- Insulates the copper from the iron in one slot of a motor stator.
- The slot is 96 mm long. Seen from the motor's axis it runs from 25 to 40 mm out, 6.7 wide at the front and 14.7 at the back, with R0.8 corners.
- Its mouth, at the front, is 2.4 wide and must stay open for the winding needle.
- An insulating plate 1.5 thick, with the same slot shape, lies on each end of the iron.
- A strip that closes the slot will later rest on the inside of the front wall, on both sides of the mouth.
- Supply is 560 V DC; at least 3 mm of surface path from wire to iron at the ends.
- At most 130 °C, held by a temperature cut-out; varnished in place.
- 36,000 a year.

Every tenth of a millimetre here is taken from the copper, so the liner is PET film only 0.25 thick. It is cut flat by laser and folded hot over a former, which needs no mould.

The folded section follows the slot with 0.02 all round for varnish. It wraps round the front corners and ends in two lips at the mouth, 2.4 apart, so the needle can still pass. The lips also give the closing strip something insulated to rest on.

The length is 102: the 96 of the slot plus 3 at each end. That gives the 3 mm path from wire to iron, and it passes through the 1.5 end plates with 1.5 to spare. PET suits the 130 °C limit but leaves little above it, so the winding's temperature cut-out must work.

The model, in CadQuery:

```python
"""Slot liner."""

import math
import cadquery as cq

BOND = 0.02  # film of glue or varnish
SHEET = 0.5
SHEETS = 192
STACK_L = SHEETS * SHEET
SLOTS, TOOTH_W = 12, 6.5
SLOT_FRONT, SLOT_BACK, SLOT_MOUTH, SLOT_R = 25, 40, 2.4, 0.8
LINER_T, LINER_PROUD = 0.25, 3  # with the wedge, 3 of creepage from wire to iron at the slot's ends and mouth


def tan(degrees):
    return math.tan(math.radians(degrees))


def mirrored(places):
    return [(x, -y) for x, y in places]


def slot_flank(u, inset=0.0):
    """Half the width of a slot at that distance from the axis."""
    return u * tan(180 / SLOTS) - (TOOTH_W / 2 + inset) / math.cos(math.pi / SLOTS)


def slot_corners(inset=0.0):
    """One slot about the X axis, between two teeth with parallel flanks."""
    half = [(u, slot_flank(u, inset)) for u in (SLOT_FRONT + inset, SLOT_BACK - inset)]
    return [*mirrored(half), *half[::-1]]


def slot_body(length, inset=0.0):
    return (
        cq.Workplane("XY")
        .polyline(slot_corners(inset))
        .close()
        .extrude(length)
        .edges("|Z")
        .fillet(SLOT_R - inset)
    )


liner_l = STACK_L + 2 * LINER_PROUD
mouth = cq.Workplane("XY").center(SLOT_FRONT, 0).rect(4 * LINER_T, SLOT_MOUTH).extrude(liner_l)
liner = slot_body(liner_l, BOND).cut(slot_body(liner_l, BOND + LINER_T)).cut(mouth)

result = liner
```
